- Seals the street flap of a letterbox plate against wind and rain.
- Datum: middle of the slot, on the front face of the rim that surrounds it.
- Groove in that rim: 1.4 mm wide at its floor, 1.5 mm at its mouth, 5 mm deep; its middle line is a 252.7 x 38.7 mm rectangle with 3.3 mm corners.
- The flap hinges 31 mm above the datum. Shut, its flat back lies 1.8 mm in front of the rim, and is flat up to 27 mm above the datum.
- The closing moment is 96 N mm. The seal may use two thirds of it at most, friction included, or the flap stays ajar.
- Mail passes through the slot and must not catch the seal.
- Water that gets into the slot runs to the bottom front edge and must escape.
- Sun and frost; no glue; 100,000 a year.

Little closing moment is available, so the seal has to bend rather than be crushed. I mould it as one loop in soft EPDM, 40 Shore A, which stands sun and frost.

The foot is 1.7 mm thick, at least 0.2 mm more than the groove, so it grips without glue, and it tapers to 0.9 mm to start easily. It goes 4 mm deep.

From the foot a 0.9 mm lip slopes away from the slot, out of the mail's way, and ends 5.8 mm from the groove's middle line. Wind from outside gets under it and presses it onto the flap. It stands 2.5 mm off the rim when free, so the shut flap bends it back 0.7 mm. I estimate 34 N mm for that, and 63 with high friction, still to be tested.

Two gaps, each 4 mm wide and 120 mm apart, interrupt the bottom lip and let water out.

The part in FreeCAD (millimetres):

```python
"""Flap seal. A loop pushed into the rim's groove. Its lip lies flat and points away from the slot, so that wind presses it on the flap. Origin: 8 mm behind the datum, which is the middle of the slot on the rim's front face; -Y points to the street, +Z up."""

from math import radians, sqrt, tan
import FreeCAD as App
import Part
from FreeCAD import Vector

DOOR_MIN = 40
DRAFT = 0.5
KNUCKLE_R = 5
FLAP_BACK = 1
PLATE_T = 3
FLAP_GAP = 0.8
SLEEVE_L, SLEEVE_H, SLEEVE_R = 258, 44, 6  # outside of the female sleeve, for a 260 x 46 door cut-out with an 11 hole at each fixing
WALL = 2
SLEEVE_PLAY = 0.3
RIM_H, RIM_WALL, GROOVE_W = 5, 1.3, 1.4  # grooved rim round the outer opening
GASKET_T = 2
SQUEEZE_MAX = 0.4
FOOT_T, FOOT_NOSE, FOOT_H, SHOULDER = 1.7, 0.9, 4, 1.2  # the flap seal's foot is squeezed into the groove
LIP_T, LIP_REACH, LIP_PRESS = 0.9, 5.8, 0.7
WEEP_W, WEEP_PITCH = 4, 120  # two drains in the bottom lip
SLOPE = tan(radians(DRAFT))
STOP_H = FLAP_GAP + KNUCKLE_R + FLAP_BACK
SPAN = DOOR_MIN + GASKET_T * (1 - SQUEEZE_MAX)  # between the frames' backs, pushed right home
MALE_INSET = WALL + SPAN * SLOPE + SLEEVE_PLAY
GROOVE_INSET = MALE_INSET + WALL - RIM_WALL - GROOVE_W / 2  # its middle line
GROOVE_Z, LIP_RISE = SLEEVE_H / 2 - GROOVE_INSET, STOP_H - RIM_H + LIP_PRESS
RIM_FACE = -PLATE_T - RIM_H  # Y


def sleeve_outline(inset):
    """The female sleeve's outside, less inset all round."""
    x, z, r = SLEEVE_L / 2 - inset, SLEEVE_H / 2 - inset, SLEEVE_R - inset
    m = r * (1 - sqrt(0.5))  # from the square corner to the middle of the arc, along X and Z

    def line(*points):
        return Part.LineSegment(*[Vector(px, RIM_FACE, pz) for px, pz in points]).toShape()

    def arc(*points):
        return Part.Arc(*[Vector(px, RIM_FACE, pz) for px, pz in points]).toShape()

    return Part.Wire([
        line((0, z), (x - r, z)),
        arc((x - r, z), (x - m, z - m), (x, z - r)),
        line((x, z - r), (x, r - z)),
        arc((x, r - z), (x - m, m - z), (x - r, -z)),
        line((x - r, -z), (r - x, -z)),
        arc((r - x, -z), (m - x, m - z), (-x, r - z)),
        line((-x, r - z), (-x, z - r)),
        arc((-x, z - r), (m - x, z - m), (r - x, z)),
        line((r - x, z), (0, z)),
    ])


# the lip is drawn free: the flap bends it back by LIP_PRESS
section = [
    (-LIP_T, -FOOT_T / 2), (FOOT_H / 2, -FOOT_T / 2), (FOOT_H, -FOOT_NOSE / 2), (FOOT_H, FOOT_NOSE / 2), (FOOT_H / 2, FOOT_T / 2),
    (0, FOOT_T / 2), (0, SHOULDER), (LIP_T - LIP_RISE, LIP_REACH), (-LIP_RISE, LIP_REACH), (-LIP_T, SHOULDER),
]
profile = Part.makePolygon([Vector(0, RIM_FACE + y, GROOVE_Z + z) for y, z in section + section[:1]])
seal = sleeve_outline(GROOVE_INSET).makePipeShell([profile], True, False, 1)

weeps = [
    Part.makeBox(
        WEEP_W, LIP_RISE, LIP_REACH,
        Vector(x - WEEP_W / 2, RIM_FACE - LIP_RISE, -GROOVE_Z - SHOULDER - LIP_REACH),
    )
    for x in (-WEEP_PITCH / 2, WEEP_PITCH / 2)
]

result = seal.cut(weeps).removeSplitter()
Part.show(result)
```
